- Connects a robot's front bumper tube to the aluminium frame behind it; one near each end of the frame.
- Datum: the front face of the frame's cross bar, where the axis of a fore-and-aft arm meets it.
- Cross bar: slotted profile 20 x 20, its edges rounded to 1.5, with a 6 mm slot along the middle of its front face that takes M5 slot nuts. It ends 10 outboard of the datum.
- Arm: ends behind the bar. Its core has an M5 thread, reached through a hole in the bar at the datum.
- Bumper: steel tube 20 across, parallel to the bar, its axis 25 above the datum and 2 behind the face.
- Load: 500 N on each shoe, pushed or pulled at the tube. A push should go straight into the arm.
- Wet and stony; four pieces a year.

The tube lies above the bar and the push must enter its front, so the part has to reach round a corner. Steel angle already has that shape, but for its root. I saw 50 mm from 25 x 25 x 5 in S235, which welds readily to the tube. The rolled root has a radius of about 3.5, and on the bar's edge of 1.5 it would hold the shoe 2 off, too far for the screws. So the root is milled out square, as drawn.

One leg lies on the bar, under the tube; the other hangs over its front face. A push presses the front leg against the bar, in line with the arm.

Two 5.5 holes lie 30 apart at the height of the bar's axis. One screw goes through the bar into the arm's core, the other into a slot nut. The piece ends flush with the bar.

A pull bends the front leg at its screws: 500 N x 25 mm = 12.5 N m. Between and beside the holes 39 mm of width remain, so the stress is 12.5 N m / 162 mm³ = 77 MPa. The shoe is tumbled before welding, because hands grip the bumper.

CAD program (FreeCAD, mm):

```python
"""Bumper shoe. Welded under the tube, it hooks over the cross bar: a push goes straight into the end of an arm.

It is drawn upside down: x points aft and z down. The origin is the middle of its heel, the outer corner: 5 ahead of the brief's datum, 15 above it and 15 inboard.
"""

import FreeCAD as App
import Part
from FreeCAD import Vector

SIDES = (1, -1)
CLEAR = {3: 3.4, 4: 4.5, 5: 5.5, 6: 6.6, 8: 9}
BAR = 20
SHOE, SHOE_T, SHOE_L, SHOE_HOLE = 25, 5, 50, 15  # steel angles under the front bumper
FORE = Vector(1, 0, 0)


def block(x0, x1, y0, y1, z0, z1):
    return Part.makeBox(x1 - x0, y1 - y0, z1 - z0, Vector(x0, y0, z0))


def at_x(points, x):
    return [Vector(x, y, z) for y, z in points]


def pins(d, points, along, length):
    return [Part.makeCylinder(d / 2, length, p, along) for p in points]


SHOE_HOLES = [(s * SHOE_HOLE, SHOE_T + BAR / 2) for s in SIDES]

p = block(0, SHOE, -SHOE_L / 2, SHOE_L / 2, 0, SHOE)
p = p.cut(block(SHOE_T, SHOE, -SHOE_L, SHOE_L, SHOE_T, SHOE))
p = p.cut(pins(CLEAR[5], at_x(SHOE_HOLES, 0), FORE, SHOE_T))

result = p.removeSplitter()
Part.show(result)
```
